This tube carries the drive for a robot's last axis along the forearm, from a motor-side shaft to a wrist shaft in line with it. From the tip of the motor-side shaft, the other tip is 841 mm away. Both ends have 27 external teeth of module 0.5, 14.5 mm over the tips and 20 mm long, with a thinner neck behind. Bushes behind the necks hold the two shafts, 918 mm apart. The tube turns at up to 3,000 rpm and passes 20 N m at peak.

It runs inside another rotating tube with a 23 mm bore, between end faces at -31 and +875 mm. The wrist is pushed on from the front, so its shaft has to find the tube out of sight. The tube must not wander off either shaft. Grease is allowed; 400 a year.

Whirling settles the section, since 20 N m is little. Over the 918 mm between the bushes, a solid 16 mm bar would whirl near 2,300 rpm, below the running speed. A tube of 20 x 13 mm reaches about 3,400 rpm and leaves 1.5 mm to the tube around it. That is close: at 3,000 rpm, any bow in the tube grows about 4.5 times. Drawn tube can come with a bow of 1 mm over this length, and would rub. It must be straightened to within 0.2 mm, which grows to 0.9 mm.

I start from drawn 42CrMo4 tube, 881 mm long, and machine only the ends. Each has an internal spline slotted into a 3 mm wide groove, which frees the tool's chip. The groove's far wall stands 0.8 mm beyond the shaft's tip, so the two shafts keep the tube between them. At the groove, 15 mm in diameter, the peak torque causes about 19 MPa.

A cone opens each mouth to 18 mm. It catches a 14.5 mm shaft up to 1.75 mm off centre, more than the 1.5 mm that the tube can drop.

The model, in build123d:

```python
"""A6 drive tube, along z toward the wrist. The motor-side shaft's tip lies at z = 5."""

import math
from collections import namedtuple
from build123d import *

STOCK = 4  # machining stock on castings
LEAD_IN = 0.5
PITCH = {3: 0.5, 4: 0.7, 5: 0.8, 6: 1, 8: 1.25, 10: 1.5, 12: 1.75, 16: 2, 20: 2.5, 32: 1.5, 63: 1.5}
CIRCLIP = {15: (14.3, 1, 19), 25: (23.9, 1.2, 30), 35: (33, 1.5, 41), 50: (47, 2, 57), 60: (57, 2, 67)}  # DIN 471: groove, thickness, outside
SPUR_M = 2
BACKLASH = 0.16
SLEEVE_D = 65
Tube = namedtuple("Tube", "d bore start end spline")  # the splines differ in length, so that the wrist's shafts enter one after another
TUBES = {"A4": Tube(46, 38, -126, 990, 32), "A5": Tube(34, 23, -52, 906, 26), "A6": Tube(20, 13, -15, 866, 20)}
SPLINE_M = 0.5
SPLINE_PLAY = 0.08
TUBE_FLOAT = 0.8
TUBE_RELIEF_W = 3


def polar(r, angle):
    return r * math.cos(math.radians(angle)), r * math.sin(math.radians(angle))


def corners(w, h):
    return [(x * w / 2, y * h / 2) for x, y in ((1, 1), (-1, 1), (-1, -1), (1, -1))]


HERE = Location()


def outline(points):
    """A flat face through corners (x, y), or (x, y, radius) where it is rounded."""
    face = Face(Wire.make_polygon([(p[0], p[1], 0) for p in points]))
    for x, y, radius in [p for p in points if len(p) > 2]:
        face = face.fillet_2d(radius, [face.vertices().sort_by_distance((x, y, 0))[0]])
    return face


def stadium(x0, r0, x1, r1):
    """Two circles on the x axis and their common tangents."""
    a = math.degrees(math.acos((r0 - r1) / (x1 - x0)))
    p, q = [[Vector(x, 0) + Vector(*polar(r, s * a)) for s in (1, -1)] for x, r in ((x0, r0), (x1, r1))]
    return Face(Wire([Edge.make_three_point_arc(p[0], (x0 - r0, 0), p[1]), Edge.make_line(p[1], q[1]), Edge.make_three_point_arc(q[1], (x1 + r1, 0), q[0]), Edge.make_line(q[0], p[0])]))


def pad(faces, z0, z1, frame=HERE, mode=Mode.ADD):
    """Extrudes one sketch face or several between two heights of a frame."""
    extrude([frame * Pos(0, 0, z0) * f for f in (faces if isinstance(faces, list) else [faces])], z1 - z0, dir=Plane(frame).z_dir, mode=mode)


def turned(points, frame=HERE, mode=Mode.ADD):
    """Revolves a half section of (r, z) corners about a frame's z; a list among them is a smooth curve."""
    runs = [[(r, 0, z) for r, z in (p if isinstance(p, list) else [p])] for p in points]
    edges = [Edge.make_spline([Vector(p) for p in run]) for run in runs if len(run) > 1]
    edges += [Edge.make_line(a[-1], b[0]) for a, b in zip(runs, runs[1:] + runs[:1]) if a[-1] != b[0]]
    revolve(frame * Face(Wire(edges)), Axis.Z.located(frame), mode=mode)


def tube(d, bore, z0, z1, frame=HERE, mode=Mode.ADD):
    turned([(bore / 2, z0), (d / 2, z0), (d / 2, z1), (bore / 2, z1)], frame, mode)


Seat = namedtuple("Seat", "frame d inner height fit lead", defaults=(0, STOCK + 1, "", LEAD_IN))  # a round floor, cleared to 1 over its mouth; fit: "bore" or "spigot"
Flat = namedtuple("Flat", "frame w h height", defaults=(STOCK + 1,))  # an open face, w by h about the frame
Keyseat = namedtuple("Keyseat", "frame w l depth")  # a round-ended slot along the frame's x


def machine(features):
    """Takes the machined features out of the part that is being built."""
    def round_tool(section, frame):
        return frame * Solid.revolve(Face(Wire.make_polygon([(r, 0, z) for r, z in section])), 360, Axis.Z)

    tools = []
    for f in features:
        if isinstance(f, Seat):
            inner, outer = [[(d / 2, 0), *[(d / 2, f.height - 1 - f.lead), (d / 2 + flare, f.height - 1)] * bool(flare), (d / 2 + flare, f.height)]
                            for d, flare in ((f.inner, -f.lead * (f.fit == "spigot")), (f.d, f.lead * (f.fit == "bore")))]
            tools.append(round_tool(outer + inner[::-1], f.frame))
        elif isinstance(f, Flat):
            tools.append(f.frame * Solid.extrude(outline(corners(f.w, f.h)), (0, 0, f.height)))
        elif isinstance(f, Keyseat):
            tools.append(f.frame * Solid.extrude(stadium((f.w - f.l) / 2, f.w / 2, (f.l - f.w) / 2, f.w / 2), (0, 0, -f.depth)))
        else:
            r, section = f.d / 2, [(0, f.above), (f.d / 2, f.above), (f.d / 2, -f.depth)]
            if f.kind == "tap":  # the core hole runs on three pitches
                r -= PITCH[f.d] / 2
                section += [(r, -f.depth), (r, -f.depth - 3 * PITCH[f.d])]
            section.append((0, section[-1][1] - r * {"tap": 0.36, "drill": 0.36, "notch": 0.6}.get(f.kind, 0)))
            tools += [round_tool(section, f.frame * Pos(*p)) for p in f.points]
    add(tools, mode=Mode.SUBTRACT)


Turning = namedtuple("Turning", "outside inside grooves cuts keyway teeth mouth edge reliefs screw", defaults=((), (), (), None, None, LEAD_IN, LEAD_IN, (), None))
ORING_CORD, ORING_DEPTH = 3, 2.4
GROOVES = {**CIRCLIP, SLEEVE_D: (SLEEVE_D - 2 * ORING_DEPTH, ORING_CORD + 0.9)}


def steps(runs):
    return [(d / 2, z) for d, *ends in runs for z in ends]


def half_section(t):
    """The corners of a turned piece, up its outside and down its bore, with every outer corner chamfered."""
    outside, inside = steps(t.outside), steps(t.inside)
    (_, z0), (_, z1) = outside[0], outside[-1]
    lo, hi = (inside[0][1], inside[-1][1]) if inside else (z1, z1)
    ring = outside + ([(0, z0), (0, lo)] * (lo > z0) + inside + [(0, hi), (0, z1)] * (hi < z1))[::-1]
    section = []
    for a, p, b in zip(ring[-1:] + ring, ring, ring[1:] + ring[:1]):
        u, v, size = Vector(*p) - Vector(*a), Vector(*b) - Vector(*p), t.mouth if p in inside else t.edge
        if p[0] and u.cross(v).Z > 0 and min(u.length, v.length) > 2 * LEAD_IN:
            section += [(q.X, q.Y) for q in (Vector(*p) - u.normalized() * size, Vector(*p) + v.normalized() * size)]
        else:
            section.append(p)
    return section


def involute(module, teeth, r, backlash):
    """Half the angle that a 20 degree tooth takes at a radius."""
    pitch = module * teeth / 2
    roll = lambda a: math.tan(a) - a
    return math.degrees((math.pi * module / 2 - backlash) / (2 * pitch) + roll(math.radians(20)) - roll(math.acos(min(pitch * math.cos(math.radians(20)) / r, 1))))


def gear_outline(module, teeth, phase=0):
    pitch = module * teeth / 2
    root, tip = pitch - 1.25 * module, pitch + module
    start = max(root, pitch * math.cos(math.radians(20)))
    edges = []
    for k in range(teeth):
        middle = 360 * (k + phase) / teeth
        up, down = [[polar(r, middle + s * involute(module, teeth, r, BACKLASH * module / SPUR_M / 2)) for r in (root, start, (2 * start + tip) / 3, tip)] for s in (-1, 1)]
        edges += [Edge.make_three_point_arc(*up[1:]), Edge.make_line(up[3], down[3]), Edge.make_three_point_arc(*down[:0:-1])]
        edges += [Edge.make_line(*flank[:2]) for flank in (up, down) if start > root]
        edges.append(Edge.make_line(down[0], Vector(*up[0]).rotate(Axis.Z, 360 / teeth)))
    return Face(Wire(edges))


def keyway_reach(bore, key):
    return bore / 2 + key.h - key.depth + 0.3


def keyway(bore, key, z0, z1):
    pad(outline([(0, -key.w / 2), (keyway_reach(bore, key), -key.w / 2), (keyway_reach(bore, key), key.w / 2), (0, key.w / 2)]), z0, z1, mode=Mode.SUBTRACT)


def turning(t):
    with BuildPart() as part:
        turned(half_section(t))
        for d, z in t.grooves:
            tube(d + 2, GROOVES[d][0], z, z + GROOVES[d][1] + 0.1, mode=Mode.SUBTRACT)
        for d, z0, z1 in t.reliefs:
            tube(d, 0, z0, z1, mode=Mode.SUBTRACT)
        if t.screw:
            tube(t.screw, 0, t.outside[0][1], t.outside[-1][2], mode=Mode.SUBTRACT)
        if t.teeth:
            module, teeth, z0, z1 = t.teeth
            pad(Face(Wire.make_circle(module * teeth), [gear_outline(module, teeth).outer_wire()]), z0, z1, mode=Mode.SUBTRACT)
        if t.keyway:
            keyway(t.inside[0][0], *t.keyway)
        if t.cuts:
            machine(t.cuts)
    return part.part


def spline_teeth(axis):
    return round(TUBES[axis].bore / SPLINE_M) + 1


def tube_blank(axis):
    """A drive tube before its splines are slotted; a wide cone in each mouth finds its shaft."""
    t = TUBES[axis]
    (_, first), (second, _) = tube_splines(axis)
    reliefs = [(t.bore + 2, z, z + TUBE_RELIEF_W) for z in (first, second - TUBE_RELIEF_W)]
    return Turning([(t.d, t.start, t.end)], [(t.bore, t.start, t.end)], mouth=(t.d - t.bore) / 2 - 1, edge=0.3, reliefs=reliefs)


def spline_hole(axis):
    """The corners of a drive tube's splined hole."""
    teeth = spline_teeth(axis)
    inner, outer = TUBES[axis].bore / 2 - 0.1, SPLINE_M * (teeth / 2 + 1.2)
    return [polar(r, 360 * k / teeth + s * involute(SPLINE_M, teeth, r, -SPLINE_PLAY)) for k in range(teeth) for r, s in ((inner, -1), (outer, -1), (outer, 1), (inner, 1))]


def tube_splines(axis):
    """From and to of both. Each runs out into a groove, whose far wall keeps the tube between its shafts."""
    t = TUBES[axis]
    length = t.spline + TUBE_FLOAT - TUBE_RELIEF_W
    return [(t.start, t.start + length), (t.end - length, t.end)]


axis = "A6"

with BuildPart() as part:
    add(turning(tube_blank(axis)))
    for ends in tube_splines(axis):
        pad(outline(spline_hole(axis)), *ends, mode=Mode.SUBTRACT)

result = part.part
```
